A pool robot drives itself with one upright pump, whose water leaves by either of two opposed outlets. We need half of the casing round propeller and changeover flap, split in the plane of shaft and outlets; two make a casing, 40,000 a year. Heights run from the propeller's lower edge, distances from its shaft. The propeller is 59 mm across and 18 high. The 1.9 kg motor hangs from four M4 posts on a 114 mm circle, at 45° to the outlets, tops at 7. The flap, 64 long and 64.4 wide, hangs at 88 on 4 mm trunnions and swings 30° each way; a catch's 12 by 1.6 mm key lies 9.6 above that hinge. Lock bars, 44 long and 29.4 wide over their collars, pivot on 4 mm trunnions 41 out, at 35; pointing at the shaft, they must stop 5° above level. The 52 mm outlets end 106 out, at 70, rising at 32°, in nozzles with 57.2 mm sockets 14 deep and snap barbs. Slots in the sockets, 4.4 wide, 46.4 across and 24 above the outlet's axis, take the outlet flaps' trunnions and need keys behind them. Lid bosses for 4.2 mm screws face down at 79, 42 across and 60 along. Pressure is 9 kPa.

I shape the half so that its twin is the same part turned round the shaft, and one mould makes both. Three lugs at one end pass 3.5 mm screws; three bosses at the other take them, with short spigots that line the halves up. A web 8 mm wide and 5.5 deep ties each of them to the wall beside it, for the sake of the 0.5 N m that drives a screw. With a web of only 2.4 mm the top one would see about 95 MPa, and the thin seam between the lowest and the shroud would by itself see nearly 60, while ABS yields near 40. The 8 mm webs see about 9 MPa. ABS with 2.5 mm walls carries 9 kPa and the motor's 19 N easily.

The core draws square to the joint and forms the whole waterway: a shroud with 1.5 mm round the propeller, a V-shaped chamber whose sides are the flap's two seats, and branches that bend to the outlets. Draft leaves 0.7 mm past the flap's tip at its ends and 1.3 at the joint. The pivots are blind sockets, so closing the halves traps flap and bars.

The ears for motor and lid have screw slots that open sideways, which lets them leave the mould without slides; gussets stiffen them. Each outlet ends in a 57 mm spigot with a groove for the nozzle's barbs.

The part in CadQuery (millimetres):

```python
"""Valve half. The shaft is the z axis, with the propeller's lower edge at z = 114; x is square to the joint and y runs along the outlets."""

from math import asin, cos, degrees, radians, sin, tan
import cadquery as cq

THIN = 2.5  # the walls, and the flap's thickness
DRAFT, LEAST_DRAFT = 1, 0.55
PLAY = 0.2  # a side, between mouldings
PILOT = {2.9: 2.3, 3.5: 2.8, 4.2: 3.3}  # cored holes for thread-forming screws
PASS = {2.9: 3.3, 3.5: 3.9, 4.2: 4.6}
JET_REACH = 106
JET_Z = 184
JET_ANGLE = 32
BORE_R = 26
SOCKET_L = 14
BARB = 0.8
BARB_Z = -11.6
OUTLET_HINGE = (24, 2.1)
OUTLET_PIVOT_L = 46
TUBE_Z, ELBOW_R, SHROUD_R, SHROUD_Z, CHAMBER_X = 171, 30, 31, 114, 32.5
DIVERTER_Z, DIVERTER_L, DIVERTER_SWING, TIP_GAP, PIVOT_D = 202, 64, 30, 0.7, 4
LOCK_Y = 41
LOCK_Z = 149
LOCK_T = 3
LOCK_POCKET_X = 15
LOCK_DOWN = 5
CATCH_KNEE = 24
KEY_T, KEY_W, KEY_Z, CATCH_POCKET_X = 1.6, 12, 9.6, 3
VALVE_SCREWS, VALVE_LUG = [(57, 204.5), (70, 139), (37.5, 131)], 6
LUG_WEB = 8  # wide enough for the torque that drives the screws
HANGER_X, HANGER_Y, HANGER_Z, EAR_T = 42, 60, 193, 3
MOTOR_Z = 95
POST_R = 57
POST_H = 26
POST_ANGLES = (45, 135, 225, 315)


def block(y0, y1, z0, z1, x0, x1, r=0, draft=DRAFT):
    """A rounded box with these sizes at x0, narrowing toward x1; a negative draft widens it."""
    if draft < 0:
        g = abs(x1 - x0) * tan(radians(-draft))
        return block(y0 - g, y1 + g, z0 - g, z1 + g, x1, x0, r and r + g, -draft)
    face = cq.Sketch().rect(y1 - y0, z1 - z0)
    if r:
        face = face.vertices().fillet(r)
    plane = cq.Plane((x0, (y0 + y1) / 2, (z0 + z1) / 2), (0, 1, 0), (x1 - x0, 0, 0))
    return cq.Workplane(plane).placeSketch(face).extrude(abs(x1 - x0), taper=draft)


def post(d, x0, x1, at, draft=DRAFT):
    """A round of diameter d at x0, narrowing toward x1, with its axis at (y, z)."""
    h, plane = abs(x1 - x0), cq.Plane((x0, *at), (0, 1, 0), (x1 - x0, 0, 0))
    cone = cq.Solid.makeCone(d / 2, d / 2 - h * tan(radians(draft)), h)
    return cq.Workplane(obj=cone.moved(plane.location))


def cored(d, x0, x1, at):
    """A moulded pilot hole whose pin comes from x0; it has the diameter d halfway along."""
    return post(d + abs(x1 - x0) * tan(radians(LEAST_DRAFT)), x0, x1, at, LEAST_DRAFT)


def gusset(*points):
    """An outline of (x, z) points, drawn right across the valve."""
    return cq.Workplane("XZ").polyline(points).close().extrude(100, both=True)


def turned(*points):
    """A solid of revolution about z through (radius, z) points."""
    return cq.Workplane("XZ").polyline(points).close().revolve(360, (0, 0, 0), (0, 1, 0))


def polar(r, angle):
    return r * cos(radians(angle)), r * sin(radians(angle))


def both_ends(solid):
    return solid.mirror("XZ", union=True)


JET = cq.Plane((0, -JET_REACH, JET_Z), (1, 0, 0), (0, *polar(1, 180 - JET_ANGLE)))


def at_jet(solid):
    return cq.Workplane(obj=solid.val().moved(JET.location))


def valve_body(grow=0):
    """Half of the water's way: shroud, V-shaped chamber, both branches and the pockets of lock bars and catch. Grown by a wall, the valve's outside."""
    past = 0 if grow else 1
    elbow = JET_REACH - (JET_Z - TUBE_Z) / tan(radians(JET_ANGLE))
    dy, dz = polar(past, JET_ANGLE)
    end_y, end_z = JET_REACH + dy, JET_Z + dz
    bend = ELBOW_R * tan(radians(JET_ANGLE / 2))
    bend_y, bend_z = polar(bend, JET_ANGLE)
    path = (
        cq.Workplane("YZ")
        .moveTo(-end_y, end_z)
        .lineTo(-elbow - bend_y, TUBE_Z + bend_z)
        .tangentArcPoint((-elbow + bend, TUBE_Z), relative=False)
        .lineTo(elbow - bend, TUBE_Z)
        .tangentArcPoint((elbow + bend_y, TUBE_Z + bend_z), relative=False)
        .lineTo(end_y, end_z)
        .wire()
    )
    start = cq.Plane((0, -end_y, end_z), (-1, 0, 0), (0, *polar(1, -JET_ANGLE)))
    branches = cq.Workplane(start).circle(BORE_R + grow).sweep(path)

    # the diverter's sector with room around it, and a round about its pivot
    seat = THIN / 2 + CHAMBER_X * tan(radians(DRAFT)) + grow
    tip_r, pivot_r, side = DIVERTER_L - THIN / 2 + TIP_GAP, PIVOT_D / 2 + 1.2 + grow, 270 + DIVERTER_SWING
    neck_y, neck_z = polar(pivot_r, side + degrees(asin(seat / pivot_r)))
    flank_y, flank_z = [a + b for a, b in zip(polar(tip_r, side), polar(seat, side + 90))]
    tip_y, tip_z = polar(tip_r + seat, side)
    chamber = (
        cq.Workplane("YZ", origin=(0, 0, DIVERTER_Z))
        .moveTo(-neck_y, neck_z)
        .lineTo(-flank_y, flank_z)
        .tangentArcPoint((-tip_y, tip_z), relative=False)
        .tangentArcPoint((tip_y, tip_z), relative=False)
        .tangentArcPoint((flank_y, flank_z), relative=False)
        .lineTo(neck_y, neck_z)
        .threePointArc((0, pivot_r), (-neck_y, neck_z))
        .close()
        .extrude(CHAMBER_X + grow, taper=DRAFT)
    )

    side = [(LOCK_Y + 7, -8), (LOCK_Y + 3, -0.5), (CATCH_KNEE - 4, -0.5), (KEY_W / 2 + 0.05, KEY_Z - KEY_T), (KEY_W / 2 + 0.05, KEY_Z + KEY_T + 0.05)]
    pocket = cq.Workplane("YZ", origin=(0, 0, DIVERTER_Z)).polyline(side + [(-y, z) for y, z in side[::-1]]).close()
    if grow:
        pocket = pocket.offset2D(grow)
    pocket = pocket.extrude(CATCH_POCKET_X + grow, taper=LEAST_DRAFT)

    shroud = (
        cq.Workplane(cq.Plane((0, 0, SHROUD_Z - past), (-1, 0, 0), (0, 0, 1)))
        .circle(SHROUD_R + grow)
        .extrude(TUBE_Z - BORE_R + 2 - SHROUD_Z + past)
    )
    locks = both_ends(block(LOCK_Y - 5 - grow, LOCK_Y + 6 + grow, LOCK_Z - 5 - grow, LOCK_Z + 8, 0, LOCK_POCKET_X + grow, 1 + grow))
    half = cq.Workplane("YZ").rect(400, 600).extrude(100)
    return branches.union(chamber).union(pocket).union(shroud).union(locks).intersect(half)


def ear(y, z, x, width, slot):
    """A plate that stands out from the parting face, with an open slot for a screw at (x, y); z is its top there."""
    g = x * tan(radians(LEAST_DRAFT))
    plate = block(y - width / 2, y + width / 2, z - EAR_T - g, z + g, 0, x + 6, draft=LEAST_DRAFT)
    return (
        plate
        .cut(cq.Workplane(origin=(x, y, z - 5)).circle(slot / 2).extrude(7))
        .cut(block(y - slot / 2, y + slot / 2, z - 5, z + 2, x, x + 7, draft=-2))
    )


def make_valve_half():
    """Two alike close on each other: the lugs at one end are cored for the screws that pass those at the other."""
    post_x, post_y = polar(POST_R, POST_ANGLES[0])
    sill = LOCK_Z + 5 * tan(radians(LOCK_DOWN)) - LOCK_T / 2 / cos(radians(LOCK_DOWN))
    hinge_y, spigot, shelf = OUTLET_HINGE[0], BORE_R + THIN, MOTOR_Z + POST_H + EAR_T

    part = valve_body(THIN)
    part = part.union(both_ends(ear(HANGER_Y, HANGER_Z, HANGER_X, 18, PASS[4.2])))
    for y in (HANGER_Y - 7.5, HANGER_Y + 7.5):  # gussets under the hangers
        part = part.union(both_ends(
            block(y - 1.3, y + 1.3, TUBE_Z, HANGER_Z - 1, 0, HANGER_X + 5, draft=LEAST_DRAFT)
            .intersect(gusset((0, TUBE_Z), (spigot - 1, TUBE_Z + 1), (HANGER_X + 6, HANGER_Z - 2), (0, HANGER_Z)))
        ))
    part = part.union(both_ends(ear(post_y, shelf, post_x, 22, 4.5)))
    part = part.union(both_ends(  # gussets over the motor's ears
        block(post_y + 8, post_y + 10.5, shelf - 1, TUBE_Z, 0, post_x + 5, draft=LEAST_DRAFT)
        .intersect(gusset((0, shelf - 2), (post_x + 6, shelf - 2), (spigot - 2, TUBE_Z - 4), (0, TUBE_Z - 4)))
    ))
    part = part.union(post(PIVOT_D + 5.4, CHAMBER_X, CHAMBER_X + 8, (0, DIVERTER_Z)))
    part = part.union(both_ends(post(PIVOT_D + 5, LOCK_POCKET_X, LOCK_POCKET_X + 8, (LOCK_Y, LOCK_Z))))
    for y, z in VALVE_SCREWS:
        part = (
            part
            .union(post(9, 0, VALVE_LUG, (-y, z)))
            .union(post(9, 0, 11, (y, z)))
            .union(post(5.2, 0, -1.5, (y, z)))
        )
    for y, z in VALVE_SCREWS[:2]:  # webs that tie the lugs to the branches
        part = part.union(both_ends(block(y - LUG_WEB / 2, y + LUG_WEB / 2, *sorted((z, TUBE_Z)), 0, VALVE_LUG - 0.5)))
    for y, z in VALVE_SCREWS[2:]:  # and the lowest to the shroud
        part = part.union(both_ends(block(SHROUD_R, y, z - LUG_WEB / 2, z + LUG_WEB / 2, 0, VALVE_LUG - 0.5)))

    # shoulder, snap groove and key for each nozzle; the shoulder leaves the snap finger's tip free for a blade
    shoulder = (
        cq.Workplane(origin=(0, 0, -SOCKET_L - 2.2))
        .circle(spigot + 2)
        .extrude(2.05)
        .intersect(block(-40, 40, -2 * SOCKET_L, 0, 0, spigot - 0.2, draft=0))
    )
    groove = turned((spigot - BARB, BARB_Z - 1), (spigot + 0.1, 0.05 - SOCKET_L), (spigot + 0.1, BARB_Z + BARB + 0.1), (spigot - BARB, BARB_Z))
    key = block(hinge_y - PIVOT_D / 2, hinge_y + PIVOT_D / 2, -SOCKET_L - 1, -0.05, 0, OUTLET_PIVOT_L / 2 - 0.3, draft=LEAST_DRAFT)
    part = (
        part
        .union(both_ends(at_jet(shoulder)))
        .cut(both_ends(at_jet(groove)))
        .union(both_ends(at_jet(key)))
    )

    part = part.cut(valve_body())
    part = part.cut(turned((0, SHROUD_Z), (SHROUD_R + 1.2, SHROUD_Z), (SHROUD_R - 0.5, SHROUD_Z + 2.5), (0, SHROUD_Z + 2.5)))
    part = part.union(both_ends(block(LOCK_Y - 7.4, LOCK_Y - 5.1, LOCK_Z - 5.5, sill - 0.08, 0, 13, draft=-DRAFT)))
    key_z = DIVERTER_Z + KEY_Z
    part = part.union(both_ends(block(KEY_T / 2 + 0.05, KEY_W / 2 + 1, key_z - KEY_T, key_z - 0.05, CATCH_POCKET_X + 0.5, 0, draft=LEAST_DRAFT)))  # ledges under the catch's key
    part = part.cut(cored(PIVOT_D + 2 * PLAY, CHAMBER_X - 1, CHAMBER_X + 5.5, (0, DIVERTER_Z)))
    part = part.cut(both_ends(cored(PIVOT_D + 2 * PLAY, LOCK_POCKET_X - 1, LOCK_POCKET_X + 5.5, (LOCK_Y, LOCK_Z))))
    for y, z in VALVE_SCREWS:
        part = (
            part
            .cut(cored(PASS[3.5], 0, VALVE_LUG, (-y, z)))
            .cut(cq.Workplane("YZ", origin=(0, -y, z)).circle(5.4 / 2).extrude(1.7))
            .cut(cored(PILOT[3.5], -2, 11, (y, z)))
        )
    return part


result = make_valve_half()
```
